In a prosthetic hand, two pedestals each carry a short cross shaft with a cord pulley on its outer end. Datum: the shaft's axis, at mid-width; x toward the wrist, z up.
- Two flanged ball bearings, 13 mm outside, with flanges facing outward. A spacer sets 7.0 mm between the flanges. Clamping the shaft's stack must put no force through the balls.
- Palm tray: flat at z = −18.5, with an M3 thread at x = −11.9.
- Palm wall: flat at x = 9.5, with an M3 screw entering at z = −12.
- A 4 mm steel pin at x = −4.5, z = −13.8 sticks out sideways and guides the pulley's cord.
- Up to 270 N on one bearing; cord pull 90 N.
- Keep below z = 12.
- Twenty a year.

The bearing seat must stand true to two faces at right angles, so I mill the pedestal from 6061-T6 and bore it in the same setting.

It is 6.9 mm wide, 0.1 mm less than the gap between the flanges. The shaft's nut then squeezes only the inner rings and their spacer, while the pedestal floats between the flanges. One straight 13 mm bore takes both bearings, so they line up.

At least 2 mm of metal surrounds the bore. The front steps down to a shoulder at z = 2.5, where a long M3 screw passes down into the tray, 3.7 mm clear of the bore. A second M3 screw from the wall enters a blind thread in the back. Held on two faces, the pedestal resists tipping under the cord. The guide pin is pressed into a 3.98 mm reamed hole.

The model, in CadQuery:

```python
"""Pedestal."""

import cadquery as cq

PRESS = 0.02
LEAD_IN = 0.3
PITCH = {2: 0.4, 2.5: 0.45, 3: 0.5, 4: 0.7, 5: 0.8}
CLEARANCE = {2: 2.4, 2.5: 2.9, 3: 3.4, 4: 4.3, 5: 5.5}
DRILL_POINT = 0.3
WALL_X = -141
TRAY_TOP = -4.5
MOTOR_Z = 14
CROSS_X = -150.5
CROSS_BEARING, BEARING_FLANGE = (5, 13, 4, 7.6), (15, 1)  # F695
BEARING_GAP = 1
END_FLOAT = 0.1
PEDESTAL_T = 2 * (CROSS_BEARING[2] - BEARING_FLANGE[1]) + BEARING_GAP - END_FLOAT
PEDESTAL_TOP, PEDESTAL_BROW, PEDESTAL_FRONT, PEDESTAL_SHOULDER = 9, -8, -15.5, 2.5
PEDESTAL_SCREW_X, PEDESTAL_TIE_Z = -11.9, 2
CORD_D = 0.8
LOOP_Z = -2.2
CORD_PIN = (4, 14)
CORD_PIN_X = -155


def tapped(plane, screw, depth):
    """A blind tapped hole that runs along -x from the origin of the plane."""
    pilot = screw - PITCH[screw]
    drilled = depth + 2 * PITCH[screw]
    return (
        cq.Workplane(plane)
        .polyline([
            (0, 0),
            (0, screw / 2),
            (-depth, screw / 2),
            (-depth, pilot / 2),
            (-drilled, pilot / 2),
            (-drilled - DRILL_POINT * pilot, 0),
        ])
        .close()
        .revolve(360, (0, 0), (1, 0))
    )


FOOT_Z = TRAY_TOP - MOTOR_Z
CORD_PIN_Z = LOOP_Z + (CORD_PIN[0] + CORD_D) / 2

back = WALL_X - CROSS_X
side = [
    (back, FOOT_Z),
    (back, PEDESTAL_TOP),
    (PEDESTAL_BROW, PEDESTAL_TOP),
    (PEDESTAL_BROW, PEDESTAL_SHOULDER),
    (PEDESTAL_FRONT, PEDESTAL_SHOULDER),
    (PEDESTAL_FRONT, FOOT_Z),
]

# side plate with the bearing seat and the cord pin seat, both with a lead-in at each end
pedestal = (
    cq.Workplane("XZ")
    .workplane(offset=-PEDESTAL_T / 2)
    .polyline(side)
    .close()
    .moveTo(0, 0)
    .circle(CROSS_BEARING[1] / 2)  # H7, a sliding fit
    .moveTo(CORD_PIN_X - CROSS_X, CORD_PIN_Z - MOTOR_Z)
    .circle((CORD_PIN[0] - PRESS) / 2)
    .extrude(PEDESTAL_T)
    .faces("|Y")
    .edges("%CIRCLE")
    .chamfer(LEAD_IN)
)

# rounded corners of the outline
for x, z, radius in [
    (back, PEDESTAL_TOP, 9),
    (PEDESTAL_BROW, PEDESTAL_TOP, 5),
    (PEDESTAL_BROW, PEDESTAL_SHOULDER, 1.1),
]:
    pedestal = (
        pedestal.edges("|Y")
        .edges(cq.selectors.NearestToPointSelector((x, 0, z)))
        .fillet(radius)
    )

screw_hole = (
    cq.Workplane("XY", origin=(PEDESTAL_SCREW_X, 0, FOOT_Z))
    .circle(CLEARANCE[3] / 2)
    .extrude(PEDESTAL_SHOULDER - FOOT_Z)
)
tie_hole = tapped(cq.Plane.named("XY", origin=(back, 0, PEDESTAL_TIE_Z - MOTOR_Z)), 3, 6)

result = pedestal.cut(screw_hole).cut(tie_hole)
```
